Body of a pneumatic two-jaw gripper. Datum: centre of the underside, X along jaw travel, Z up.
- Two 32 mm pistons, axes y ±19, z 44. Covers (31.9 mm body, 33.8 x 1 flange) seat at x ±36, inside 34 x 1.5 retaining rings.
- Two 14 mm racks, axes y ±18, z 13, in 16 mm bushes with 21 x 1 flanges; 22 x 3 wipers.
- Pinion, 26 mm diameter, z 8 to 18, on a 6 mm axle. It enters from below; its cover has a 44.8 x 3 flange and 27.95 mm spigot.
- Top: 1/4-20 at x 0, ±25.4; 3/16 inch dowels at ±12.7; M4-plugged air holes at (-35, 0), (18.5, -8).
- Front: G1/8 ports at x ±18.5, z 28; T-slot switches, 5.5 mm mouths, z 9.3 and 17.
- Each port feeds opposite ends of the two cylinders.
- 8 bar, coolant. Room: 90 x 85 x 70 mm. 300 a year.

Almost everything here is a hole that must line up with another, so I mill one block of 7075 and bore all four long holes from one end in one clamping. At 300 a year a die for an extrusion wouldn't pay.

The block is 84 x 76 x 63 mm. That leaves 3 mm outside the cylinders and 6 mm between them. Over the retaining ring grooves only 1.15 mm is left; up to 3.4 mm of metal stands outboard of each ring to take its thrust.

Two 5 mm galleries run lengthwise through the solid middle, at different heights, so the circuits cross without meeting; the closest pass leaves 0.9 mm of metal. Drillings from front and back join them to the cylinders. Each entry has a ramped relief, 0.5 mm deep, so that the piston seal slides past without touching an edge.

Hard anodising resists wear and coolant. The cylinders are honed before it and polished after it.

The part in build123d (millimetres):

```python
"""Housing."""

import math
from collections import namedtuple
from build123d import *

Thread = namedtuple("Thread", "d pitch drill mouth")
M3 = Thread(3, 0.5, 2.5, 3.6)
M4 = Thread(4, 0.7, 3.3, 5)
M5 = Thread(5, 0.8, 4.2, 5.6)
M6 = Thread(6, 1, 5, 6.6)
UNC = Thread(6.35, 1.27, 5.1, 6.9)  # 1/4-20 UNC
G18 = Thread(9.728, 0.907, 8.8, 10.2)  # G1/8, ISO 228
INCH = 25.4
DRILL_POINT = 140
TAP_RUNOUT = 2  # pitches drilled beyond a thread
REAM_STOCK, REAM_RUNOUT = 0.2, 1
LEAD_IN = 0.3
SEAL_LEAD_ANGLE = 30
SEAL_ENTRY = 0.5  # widening, each side, of bores that an O-ring is pushed into
STROKE = 22.5  # each jaw
LENGTH, WIDTH, HEIGHT, EDGE = 84, 76, 63, 2
BORE_Y, BORE_Z = 19, 44
RACK_Y, RACK_Z = 18, 13
MOUTH_D = 34
BORE_D, MOUTH_DEPTH = 32, 6  # honed, and polished to Ra 0.3 after anodising
RING_GROOVE_D, RING_GROOVE_W = 35.7, 1.6  # DIN 472 34 x 1.5, with 3.4 of metal outside it
RACK_BORE_D = 16
RACK_SEAT_D, RACK_SEAT_DEPTH = 22, 4.5
MOUNT_XS, DOWEL_XS = (-INCH, 0, INCH), (-INCH / 2, INCH / 2)
DOWEL_D, DOWEL_LEAD_IN = 3 / 16 * INCH, 0.2  # 3/16 inch dowels
LABEL_L = 44
LABEL_W = 11.5
LABEL_Z = 47.5
MOUNT_DEPTH, DOWEL_DEPTH, LABEL_T = 10, 8, 0.5
SLOTS = ((17, -1), (9.3, 1))  # height, the end without lips
SLOT_MOUTH, SLOT_W, SLOT_DROP_X = 5.5, 6.6, 10
SLOT_DEPTH, SLOT_LIP = 6.5, 1.8
PORT_X, PORT_Z = 18.5, 28  # ISO 16030 G1/8: fittings seal on the milled face, which is flat over 15 round each port
RELIEF_D, RELIEF_W, RELIEF_ANGLE = 33, 8, 30  # keeps the piston seal off the drillings' edges on its way in
RELIEF_RAMP = (RELIEF_D - BORE_D) / 2 / math.tan(math.radians(RELIEF_ANGLE))
OPEN_GALLERY, CLOSE_GALLERY = (0, 32.5), (7, 25.5)  # y, z
OPEN_FEED_Z, CLOSE_FEED_Z = 30.2, 27
FEEDS = ((-PORT_X, OPEN_GALLERY[0], OPEN_FEED_Z), (PORT_X, CLOSE_GALLERY[0], CLOSE_FEED_Z))  # ends of the drillings from the ports
CROSSINGS = ((PORT_X, *OPEN_GALLERY), (-PORT_X, CLOSE_GALLERY[0], CLOSE_FEED_Z))  # ends of the drillings from the back
DIRECTS = ((-35, 0, OPEN_GALLERY[1]), (PORT_X, -8, 52))  # ends of the hose-free connections in the mounting face
DIRECT_D = 2.8  # passes between the cover seats
PORT_DEPTH, DIRECT_DEPTH, CROSSING_DEPTH = 9, 5.6, 7  # threads of the plugs
GALLERY_DEPTH = 5.5
MID_Z = HEIGHT / 2
PISTON_W = 10.5
PISTON_X = -(STROKE + PISTON_W) / 2  # its outer face with the jaws closed
DAMPER_T = 5
SPIGOT_L = 2.5
COVER_X = -PISTON_X + DAMPER_T - SPIGOT_L
FLANGE_T = 1
FLANGE_AT = LENGTH / 2 - MOUTH_DEPTH - COVER_X
RING_X = COVER_X + FLANGE_AT + FLANGE_T
PINION_W = 10
PINION_Z = RACK_Z - PINION_W / 2
AXLE_D = 6
AXLE_SEAT_DEPTH = 5.5
AXLE_PRESS = 0.03
WASHER_T = 0.5
POCKET_D, POCKET_DEPTH = 28, PINION_Z + PINION_W + WASHER_T
LID_D = 45
LID_T = 3
LID_SCREW_X = 17.5
LID_THREAD_DEPTH = 8
DOWN = (Align.CENTER, Align.CENTER, Align.MAX)


def point_length(d, angle=DRILL_POINT):
    return d / 2 / math.tan(math.radians(angle / 2))


def pilot_depth(thread, depth):
    return depth + TAP_RUNOUT * thread.pitch


def ream_drill(d):
    return round(d - REAM_STOCK, 1)


def plain_hole(d, depth, lead_in=0):
    Cylinder(d / 2, depth, align=DOWN, mode=Mode.SUBTRACT)
    if lead_in:
        countersink(d + 2 * lead_in, d)


def countersink(mouth, d, angle=90):
    Cone(d / 2, mouth / 2, point_length(mouth - d, angle), align=DOWN, mode=Mode.SUBTRACT)


def drilled_hole(d, depth):
    plain_hole(d, depth)
    with Locations((0, 0, -depth)):
        countersink(d, 0, DRILL_POINT)


def tapped_hole(thread, depth, drilled=None):
    drilled_hole(thread.drill, drilled or pilot_depth(thread, depth))
    plain_hole(thread.d, depth)
    countersink(thread.mouth, thread.d)


def reamed_hole(d, depth, lead_in=LEAD_IN):
    drilled_hole(ream_drill(d), depth + REAM_RUNOUT)
    plain_hole(d, depth, lead_in)


def half_section(*corners):
    with BuildSketch(Plane.XZ, mode=Mode.PRIVATE) as section:
        Polygon(*corners, align=None)
    return section.sketch


def on_top(x, y):
    return Pos(x, y, HEIGHT)


def on_bottom(x, depth=0):
    return Pos(x, 0, depth) * Rot(180, 0, 0)


def on_front(x, z):
    return Pos(x, -WIDTH / 2, z) * Rot(90, 0, 0)


def on_back(x, z):
    return Pos(x, WIDTH / 2, z) * Rot(-90, 0, 0)


def along(x, y, z, side=1):
    return Pos(side * x, y, z) * Rot(0, side * 90, 0)


def both_ends(x, *places):
    return [along(x, y, z, side) for y, z in places for side in (1, -1)]


BORES = ((-BORE_Y, BORE_Z), (BORE_Y, BORE_Z))
RACKS = ((RACK_Y, RACK_Z), (-RACK_Y, RACK_Z))
GALLERIES = (OPEN_GALLERY, CLOSE_GALLERY)

with BuildPart() as relief:
    flat, end = RELIEF_W / 2, RELIEF_W / 2 + RELIEF_RAMP
    revolve(half_section((0, -end), (BORE_D / 2, -end), (RELIEF_D / 2, -flat), (RELIEF_D / 2, flat), (BORE_D / 2, end), (0, end)), Axis.Z)

with BuildPart() as housing:
    with BuildSketch(Plane.YZ) as section:
        with Locations((0, MID_Z)):
            Rectangle(WIDTH, HEIGHT)
        chamfer(section.vertices(), EDGE)
    extrude(amount=LENGTH / 2, both=True)
    chamfer(housing.faces().filter_by(Axis.X).edges(), EDGE)

    # Cylinders, with a seat and a ring groove for each cover
    with Locations(*[along(LENGTH / 2, y, z) for y, z in BORES]):
        plain_hole(BORE_D, LENGTH)
    with Locations(*both_ends(LENGTH / 2, *BORES)):
        plain_hole(MOUTH_D, MOUTH_DEPTH, LEAD_IN)
        with Locations((0, 0, -MOUTH_DEPTH)):
            countersink(BORE_D + 2 * SEAL_ENTRY, BORE_D, 2 * SEAL_LEAD_ANGLE)
    with Locations(*both_ends(RING_X + RING_GROOVE_W, *BORES)):
        plain_hole(RING_GROOVE_D, RING_GROOVE_W)
    with Locations(*both_ends(PORT_X, *BORES)):
        add(relief.part, mode=Mode.SUBTRACT)

    # Rack guides
    with Locations(*[along(LENGTH / 2, y, z) for y, z in RACKS]):
        plain_hole(RACK_BORE_D, LENGTH)
    with Locations(*both_ends(LENGTH / 2, *RACKS)):
        plain_hole(RACK_SEAT_D, RACK_SEAT_DEPTH, LEAD_IN)
        with Locations((0, 0, -RACK_SEAT_DEPTH)):
            countersink(RACK_BORE_D + 2 * LEAD_IN, RACK_BORE_D)

    # Pinion pocket
    with Locations(on_bottom(0)):
        plain_hole(LID_D, LID_T, LEAD_IN)
    with Locations(on_bottom(0, LID_T)):
        plain_hole(POCKET_D, POCKET_DEPTH - LID_T)
        countersink(POCKET_D + 2 * SEAL_ENTRY, POCKET_D, 2 * SEAL_LEAD_ANGLE)
    with Locations(on_bottom(0, POCKET_DEPTH)):
        reamed_hole(AXLE_D - AXLE_PRESS, AXLE_SEAT_DEPTH)
    with Locations(on_bottom(-LID_SCREW_X, LID_T), on_bottom(LID_SCREW_X, LID_T)):
        tapped_hole(M3, LID_THREAD_DEPTH)

    # Mounting face
    with Locations(*[on_top(x, 0) for x in MOUNT_XS]):
        tapped_hole(UNC, MOUNT_DEPTH)
    with Locations(*[on_top(x, 0) for x in DOWEL_XS]):
        reamed_hole(DOWEL_D, DOWEL_DEPTH, DOWEL_LEAD_IN)
    for x, y, z in DIRECTS:
        with Locations(on_top(x, y)):
            tapped_hole(M4, DIRECT_DEPTH)
            drilled_hole(DIRECT_D, HEIGHT - z)

    # Ports
    with Locations(on_front(-PORT_X, PORT_Z), on_front(PORT_X, PORT_Z)):
        plain_hole(G18.drill, pilot_depth(G18, PORT_DEPTH))
        plain_hole(G18.d, PORT_DEPTH)
        countersink(G18.mouth, G18.d)

    # Galleries and cross drillings
    with Locations(*both_ends(LENGTH / 2, *GALLERIES)):
        tapped_hole(M6, GALLERY_DEPTH, LENGTH / 2)
    for x, y, z in FEEDS:
        with Locations(on_front(x, z)):
            drilled_hole(M5.drill, WIDTH / 2 + y)
    for x, y, z in CROSSINGS:
        with Locations(on_back(x, z)):
            tapped_hole(M5, CROSSING_DEPTH, WIDTH / 2 - y)

    # Sensor slots
    for z, side in SLOTS:
        with Locations(on_front(0, z)):
            Box(LENGTH, SLOT_MOUTH, SLOT_DEPTH, align=DOWN, mode=Mode.SUBTRACT)
            with Locations((0, 0, -SLOT_LIP)):
                Box(LENGTH, SLOT_W, SLOT_DEPTH - SLOT_LIP, align=DOWN, mode=Mode.SUBTRACT)
        with BuildSketch(on_front(side * LENGTH / 2, z)):
            SlotCenterToCenter(LENGTH - 2 * SLOT_DROP_X, SLOT_W)
        extrude(amount=-SLOT_LIP, mode=Mode.SUBTRACT)

    # Recess for the name plate
    with BuildSketch(on_front(0, LABEL_Z)):
        SlotOverall(LABEL_L, LABEL_W)
    extrude(amount=-LABEL_T, mode=Mode.SUBTRACT)

result = housing.part
```
